- One of four landing legs of a camera drone of up to 750 g; owners replace broken ones.
- Datum: craft centre and floor; x outward along the arm.
- Seat on the body: flat, facing down, 103 mm above the floor, from x 55 to 89.5 and 14 mm wide.
- From it a tenon projects 6 mm down, 10.9 × 10.5 mm, centred at x 71.
- Cored bosses for 2 × 12 mm tapping screws open in the seat at x 62 and 80.
- Ground contact is centred at x 146, for a stable stance. The camera, 47 mm across, hangs in the middle and must stay in clear view.
- Worst case: a 0.5 m drop with one foot first, 0.75 × 9.81 × 0.5 = 3.7 J.
- Hard floors and grass.
- 160,000 a year.

The foot stands 74 mm outboard of the seat's middle, so a landing bends the leg. I sweep it outward in a curve and taper it from 34.5 × 14 mm at the seat to about 10 mm square at the foot, as the bending falls. The section is a channel with 1.5 mm walls, open to the outside, which is light and moulds without thick spots.

The root is hollow and takes the tenon between two screw tubes. It has about 0.15 mm of play on each side, so it shares sideways knocks with the screws. The screw heads sit 1.4 mm below the seat, in wells open from beneath. An arched web closes the root off from the channel.

The foot is a hollow disc, 27 mm across, so that it doesn't sink into grass. ABS is tough enough to try; the 3.7 J drop is still to be tested. The mould parts on the leg's plane of symmetry, with one slide from above and one from below.

The model, in CadQuery:

```python
"""Leg."""

import math
import cadquery as cq

SEAM_HEIGHT = 133
DRAFT, LONG_DRAFT = 1, 0.6  # the second on long cores and slides
PASS_D = 2.3
WELL_D, WELL_TUBE_D, WELL_FLOOR = 4.4, 6.5, 1.4
LEG_SEAT_Z, LEG_SCREWS = -30, (62, 80)
LEG = [  # height, inner x, outer x, half width
    (SEAM_HEIGHT + LEG_SEAT_Z, 55, 89.5, 7),
    (93, 56.5, 97, 6.8),
    (85, 62.5, 103, 6.6),
    (77, 75, 109, 6.4),
    (67, 91.5, 116, 6.2),
    (55, 106.5, 123.5, 6),
    (41, 119, 131.5, 5.7),
    (25, 129, 139.5, 5.4),
    (7.5, 136, 145.5, 5.1),
]
LEG_WALL, LEG_EDGE_R, LEG_CHANNEL_FROM = 1.5, 1.5, 10
LEG_ARCH_X, LEG_ARCH_D = 95.5, 11  # the channel's round upper end
FOOT_X, FOOT_D, FOOT_RIM_H, FOOT_TOP_X, FOOT_TOP_D, FOOT_H = 146, 27, 1.6, 141.5, 15, 8.5


def slope(degrees):
    return math.tan(math.radians(degrees))


def pin(x, y, d, z0, z1):
    """A plain round hole or peg between two heights."""
    return cq.Workplane("XY", origin=(x, y, min(z0, z1))).circle(d / 2).extrude(abs(z1 - z0))


def post(x, y, d, root, tip, draft=DRAFT):
    """A boss or core pin, d across at its tip and wider towards its root."""
    high = abs(tip - root)
    cone = cq.Solid.makeCone(
        d / 2 + high * slope(draft), d / 2, high, cq.Vector(x, y, root), cq.Vector(0, 0, tip - root)
    )
    return cq.Workplane(obj=cone)


def leg_section(z, inner, outer, half, edge_r=LEG_EDGE_R):
    """A level cut through a leg: round towards the body, square to the outside."""
    return (
        cq.Sketch()
        .rect(outer - inner, 2 * half)
        .reset()
        .vertices("<X")
        .fillet(half * 0.8)
        .reset()
        .vertices(">X")
        .fillet(edge_r)
        .reset()
        .moved(cq.Location(cq.Vector((inner + outer) / 2, 0, z)))
    )


def round_section(z, x, d):
    """A level circle."""
    return cq.Sketch().circle(d / 2).moved(cq.Location(cq.Vector(x, 0, z)))


def loft(sections):
    """A smooth solid through the outlines of the sections."""
    wires = [face.outerWire() for section in sections for face in section]
    return cq.Workplane(obj=cq.Solid.makeLoft(wires))


def leg_body():
    foot = loft([
        round_section(FOOT_RIM_H, FOOT_X, FOOT_D),
        round_section(FOOT_H / 2, (FOOT_X + FOOT_TOP_X) / 2 + 0.4, (FOOT_D + FOOT_TOP_D) / 2 + 2),
        round_section(FOOT_H, FOOT_TOP_X, FOOT_TOP_D),
    ])
    return (
        loft([leg_section(*row) for row in LEG])
        .union(foot)
        .union(pin(FOOT_X, 0, FOOT_D, 0, FOOT_RIM_H))
    )


def leg_channel():
    """The hollow root and the channel down the outside, which one slide forms from above."""
    top, reach = LEG[0][0], FOOT_X + FOOT_D
    rows = []
    for k, (z, inner, _, half) in enumerate(LEG):
        above, below = LEG[max(k - 1, 0)], LEG[min(k + 1, len(LEG) - 1)]
        lean = (below[1] - above[1]) / (above[0] - below[0])
        rows.append((z, inner + LEG_WALL * math.hypot(1, lean), reach, half - LEG_WALL))
    channel = loft([leg_section(*row) for row in rows]).cut(
        cq.Workplane("XY").box(2 * reach, 2 * FOOT_D, LEG_CHANNEL_FROM, centered=(False, True, False))
    )
    arch = post(LEG_ARCH_X, 0, LEG_ARCH_D, top + 1, LEG_CHANNEL_FROM * 5, LONG_DRAFT)
    outside = cq.Workplane("XY", origin=(LEG_ARCH_X, 0, 0)).box(
        2 * FOOT_D, 2 * FOOT_D, 2 * top, centered=(False, True, False)
    )
    web = (
        post(LEG_ARCH_X, 0, LEG_ARCH_D + 2 * LEG_WALL + 1, LEG_CHANNEL_FROM * 5, top, LONG_DRAFT)
        .cut(outside)
        .cut(arch)
    )
    channel = channel.cut(web)
    for x in LEG_SCREWS:
        channel = channel.cut(post(x, 0, WELL_TUBE_D, LEG_CHANNEL_FROM * 5, top, LONG_DRAFT))
    return channel


def foot_hollow():
    return loft([
        round_section(0, FOOT_X, FOOT_D - 2.5 * LEG_WALL),
        round_section(FOOT_H - LEG_WALL, FOOT_TOP_X + 0.5, FOOT_TOP_D - 2 * LEG_WALL),
    ])


leg = leg_body().cut(leg_channel())
top = LEG[0][0]
for x in LEG_SCREWS:
    leg = leg.cut(post(x, 0, WELL_D, LEG_CHANNEL_FROM * 5, top - WELL_FLOOR, LONG_DRAFT))
    leg = leg.cut(pin(x, 0, PASS_D, top - 2 * WELL_FLOOR, top))

result = leg.cut(foot_hollow())
```
